If the bolts of a ceiling-hung robot arm fail, this part must catch the arm. One stands on each side of the arm's square foot, so 60 are needed a year.

- Datum: arm's axis, z down from the foot's seat.
- The foot's edge lies 210 mm from the axis, and its flange is 27 mm thick with a 3 mm rounded edge.
- The plate above offers two M16 threads, 245 mm from the axis and 100 mm apart, in a face at z 2. Its edge is 280 mm from the axis.
- In normal service nothing may touch the foot.
- Catching load: 10.8 kN on one side, from weight and an emergency stop together, before any shock.
- It must come off so that the arm can be lowered.

A plain hook does this job: a block beside the foot with a lip under its flange. It is sawn from 80 × 40 mm flat bar in S235, 150 mm long, and the step is milled.

The step is 27 mm high. Bolted to a face at z 2, the block puts its lip at z 29, which leaves 2 mm under the flange and 2 mm beside it. That is enough to stay clear, and keeps the drop short.

The lip is 13 mm thick and 16 long. With 10.8 kN at its tip the root sees 10,800 × 16 / (150 × 13² / 6) = 41 MPa, which leaves more than five times for shock before S235 yields. The block's heel reaches 31 mm behind the bolts. Prying on it loads each M16 bolt with about 14 kN. The two 17.5 mm holes go straight through, so the bolts come out from below.

CAD program (FreeCAD, mm):

```python
"""Keeper. Fall restraint: its lip, toward -y, reaches under the foot's flange.

z runs down, as in the brief, but the origin lies midway between the bolts on the block's lower face:
245 from the arm's axis, at the brief's z 42.
"""

import FreeCAD as App
import Part
from FreeCAD import Vector

CLEAR = {3: 3.4, 4: 4.5, 5: 5.5, 6: 6.6, 8: 9, 10: 11, 12: 13.5, 16: 17.5, 20: 22}


def both(size):
    return -size, size


KEEPER_SCREWS = both(50)
KEEPER, KEEPER_STEP, KEEPER_BACK = (150, 80, 40), (16, 27), 31  # fall restraint


def block(xs, ys, zs):
    return Part.makeBox(xs[1] - xs[0], ys[1] - ys[0], zs[1] - zs[0], Vector(xs[0], ys[0], zs[0]))


long, wide, high = KEEPER
part = block(both(long / 2), (KEEPER_BACK - wide, KEEPER_BACK), (-high, 0))
step = block(both(long), (-wide, KEEPER_BACK - wide + KEEPER_STEP[0]), (-high, KEEPER_STEP[1] - high))
holes = [Part.makeCylinder(CLEAR[16] / 2, high, Vector(x, 0, -high)) for x in KEEPER_SCREWS]

result = part.cut([step] + holes).removeSplitter()
Part.show(result)
```
